Two cranks tilt a humanoid's torso, each turning on a drive and pushing a link through a ball joint; that makes 4,000 a year. From the drive's output face (z = 0, outward positive), the flange is 31 mm across and enters the crank by 1 mm, with three M4 threads and three 4 mm dowels on a 17 mm circle. The ball joint is 48 mm from the axis, on the drive's side of the crank: its 16 mm long ball has a 5 mm bore, stands on a 12 mm foot at z = -1 and is screwed on from the drive's side. The drive peaks at 50 N m, and at full tilt the link, seen along the drive's axis, stands only 33° from the crank's own line and also leans 29° toward the drive, so it pushes or pulls with 2.2 kN.

The link's force acts 11 mm behind the middle of the crank, so it bends the arm flatwise as well as turning it. At full tilt 1.6 kN of the 2.2 runs along the arm and 1.06 square to its flat, and the two bend it opposite ways. Beside the ball's foot the arm is 21 mm wide and 6 mm thick, and they bend it with (1,600 × 11 − 1,060 × 6)/(20.6 × 6²/6) = 91 MPa. At the flange's edge, 32.5 mm from the ball, I count only the 5 mm that the recess leaves: (1,060 × 32.5 − 1,600 × 11.5)/(30.7 × 5²/6) = 125 MPa; with the other parts of the load I count about 180. That is too near the limit of a soft alloy for a part that reverses all day, so it is 7075-T6.

The outline is a flat teardrop, 18 mm in radius at the hub and 9 at the ball, which a laser cuts quickly. It leaves fine cracks in the edge of 7075, so it cuts 0.5 mm outside the line and milling takes off the rest. Milling adds the 1 mm recess that centres it, the ball's seat, reamed dowel holes and countersinks, so the outer face stays smooth.

The M5 thread for the ball goes right through from the floor of its seat, 5 mm or one diameter. That is short, and the screw needs thread locker.

The ball's foot stands in a 12 mm seat, bored 1 mm deep round the thread, because a plain face doesn't hold it at peak torque. The link loads the screw with 1.9 kN across it, 8 mm from the crank's face, and 1.1 along it, so on a plain face the 12 mm foot opens unless it is clamped with 9.7 kN. A class 12.9 screw at 10 N m gives about 12, but friction then carries only 0.15 × (12 − 1.1) = 1.6 kN, and the foot slips. The seat's wall takes the rest. Between the chamfers of seat and foot 0.6 mm of its height bears, and even all 1.9 kN would press on that with only 1,900/(12 × 0.6) = 264 MPa; 7075-T6 yields at some 500. An end radius of 7 mm would leave 1 mm of metal round the seat, and 9 leaves 3.

To reach the seat's floor with the link where it is, the ball needs a foot 1 mm longer at this end. I ask the ball joint's designer for that, with the foot ground to 12 h6 and its edge chamfered by no more than 0.2 mm.

The seat leaves 5 mm of thread, which 12 kN shears with about 175 MPa; 7075-T6 bears some 330. The ball's middle is 9 mm from the seat's floor, and its chamfer leaves the foot a face 11.6 mm across, which takes 11 kN to keep shut, so the screw must be of class 12.9 and get its full 10 N m. That leaves less than a tenth to spare, so first measure on a few screws, with their thread locker, that this torque does give 12 kN.

The part in FreeCAD (millimetres):

```python
"""Waist crank."""

import math
import FreeCAD as App
import Part
from FreeCAD import Vector

WAIST_CRANK = 48
BORE, BOLTS, BOLT, CIRCLE, PIN, PIN_CIRCLE = 25, 3, 4, 17, 4, 17  # the waist's drive has this flange, but other gears and a peak of 50 N m
PILOT = 1
CRANK_T = 5
BALL_SEAT, SEAT_LEAD_IN, SEAT_WALL = (12, 1), 0.2, 3  # the H7 bore for the ball's foot, its short lead-in and the metal round it
BALL_SCREW = 5
CLEARANCE = {3: 3.4, 4: 4.5, 5: 5.5, 6: 6.6}
SUNK = 0.1  # countersunk heads lie this far under the surface
HEAD_D = BORE + 6


def polar(radius, angle):
    return radius * math.cos(math.radians(angle)), radius * math.sin(math.radians(angle))


def rod(d, z0, z1, x=0, y=0):
    return Part.makeCylinder(d / 2, z1 - z0, Vector(x, y, z0))


def teardrop(hub, length, foot, z):
    """Two circles, the second one a length down y, and their tangents."""
    lean = math.degrees(math.asin((foot - hub) / length))
    (x0, y0), (x1, y1) = polar(hub, lean), polar(foot, lean)
    hub_right, hub_left = Vector(x0, y0, z), Vector(-x0, y0, z)
    foot_left, foot_right = Vector(-x1, y1 - length, z), Vector(x1, y1 - length, z)
    return Part.Face(Part.Wire([
        Part.Arc(hub_right, Vector(0, hub, z), hub_left).toShape(),
        Part.LineSegment(hub_left, foot_left).toShape(),
        Part.Arc(foot_left, Vector(0, -length - foot, z), foot_right).toShape(),
        Part.LineSegment(foot_right, hub_right).toShape(),
    ]))


def countersink(m, x, y, z):
    """The cone for the head of an ISO 10642 screw, which lies at z."""
    head, hole = 2.24 * m, CLEARANCE[m]
    depth = (head - hole) / 2
    return Part.makeCone(hole / 2, head / 2 + 1, depth + 1, Vector(x, y, z - depth))


def bolt_spots():
    return [polar(CIRCLE / 2, 360 * k / BOLTS + (30 if BOLTS == 3 else 0)) for k in range(BOLTS)]


def dowel_spots():
    """The carrier's dowels, which run through the output flange into the next link."""
    return [polar(PIN_CIRCLE / 2, angle) for angle in (90, 210, 330)]


outline = teardrop(HEAD_D / 2 + 2.5, WAIST_CRANK, BALL_SEAT[0] / 2 + SEAT_WALL, -PILOT)
part = outline.extrude(Vector(0, 0, PILOT + CRANK_T))

# A pilot recess for the output flange, three reamed dowel holes and the screw holes
part = part.cut(rod(HEAD_D, -PILOT - 0.5, 0))
for x, y in dowel_spots():
    part = part.cut(rod(PIN, -PILOT - 1, CRANK_T + 1, x, y))
for x, y in bolt_spots():
    part = part.cut(rod(CLEARANCE[BOLT], -PILOT - 1, CRANK_T + 1, x, y))
    part = part.cut(countersink(BOLT, x, y, CRANK_T - SUNK))

# The ball's seat with its lead-in, from the drive's side
seat_d, seat_depth = BALL_SEAT
part = part.cut(rod(seat_d, -PILOT, -PILOT + seat_depth, 0, -WAIST_CRANK))
part = part.cut(Part.makeCone(seat_d / 2 + 2 * SEAT_LEAD_IN, seat_d / 2, 2 * SEAT_LEAD_IN,
                              Vector(0, -WAIST_CRANK, -PILOT - SEAT_LEAD_IN)))
part = part.cut(rod(BALL_SCREW, -PILOT - 1, CRANK_T + 1, 0, -WAIST_CRANK))

result = part.removeSplitter()
Part.show(result)
```
